Each jaw of a cart gripper hangs on a splined shaft, and one central bolt must squeeze the jaw's hub up against a collar on that shaft. You are designing the end cap under the bolt's head.

The hub is 100 mm in outside diameter, with one flat 46 mm from its axis. At the end face the tooth spaces of its bore reach out to 76 mm across. The shaft stops 2 mm inside the hub, so the cap bears on the hub alone. The bolt is M20, with a locking washer 30.7 mm across, and is tightened to 120 kN. That clamp keeps the splines from fretting through 2 million grips, so the cap must not yield or relax.

Space below is open for 60 mm. The part hangs above the road in spray and salt. Two per gripper, 1,200 a year.

The cap is a round plate loaded at its middle and held at its rim, so bending decides the thickness. The bolt presses at about 13 mm radius and the hub carries at about 40 mm. Across a diameter the moment is near 60 kN × 17.5 mm = 1.05 kN m.

At 20 mm thick and 90 mm across, less the hole, the section modulus is 69 × 20²/6 = 4,600 mm³ and the stress about 230 MPa. That is only the mean across the diameter. At the edge of the hole, plate theory gives a moment of 0.288 × 120,000 N = 34,500 N mm per mm of width, and a stress of 6 × 34,500/20² = 520 MPa. S355 of this thickness yields at 345 MPa, so in that steel the cap would give round the hole. It must be cut from S690QL plate, which yields at 690 MPa. At 10 mm it would be four times as much, and the cap would dish and lose the clamp.

The 90 mm diameter covers the hub's end from 76 mm out, a ring of 1,830 mm² at 66 MPa, and stays 1 mm inside the hub's flat. The hole is 21 mm for the M20 bolt.

A flat disc needs no machining, so it is laser-cut and painted. The face toward the hub and a 34 mm circle under the washer are masked and stay bare, as must the hub's end. Over its grip of about 25 mm the bolt stretches only 0.06 mm, and paint that creeps in the joint would take much of that, and of the clamp. Once the bolt is tight, the joint's edges and the bolt's head are painted over against the salt.

CAD program (build123d, mm):

```python
"""Jaw cap."""

from build123d import *

JAW_CAP_T = 20
SHAFT_CAP_D = 90
UP = (Align.CENTER, Align.CENTER, Align.MIN)
DOWN = (Align.CENTER, Align.CENTER, Align.MAX)
OVER = Rot(180, 0, 0)


def xy(point):
    return tuple(point)[:2]


def cut_out(d, *points):
    with Locations(*map(xy, points)):
        Circle(d / 2, mode=Mode.SUBTRACT)


def drill(holes):
    for hole in holes:
        core = hole.d - hole.pitch
        with Locations(hole.place):
            Cylinder(core / 2, hole.depth, align=DOWN, mode=Mode.SUBTRACT)
            if hole.pitch:
                Cylinder(hole.d / 2, hole.thread, align=DOWN, mode=Mode.SUBTRACT)
        if not hole.flat:
            with Locations(hole.place * Pos(0, 0, -hole.depth) * OVER):
                Cone(core / 2, 0, 0.3 * core, align=UP, mode=Mode.SUBTRACT)


def plate(edge, thickness, *cut_outs, holes=()):
    """A flat plate with round cut-outs, each (diameter, centre, centre, ...), and drilled holes."""
    with BuildPart() as part:
        with BuildSketch():
            add(edge)
            for d, *points in cut_outs:
                cut_out(d, *points)
        extrude(amount=thickness)
        drill(holes)
    return part.part


def disc(d, bore=0):
    with BuildSketch(mode=Mode.PRIVATE) as shape:
        Circle(d / 2)
        if bore:
            Circle(bore / 2, mode=Mode.SUBTRACT)
    return shape.sketch


result = plate(disc(SHAFT_CAP_D), JAW_CAP_T, (21, (0, 0)))
```
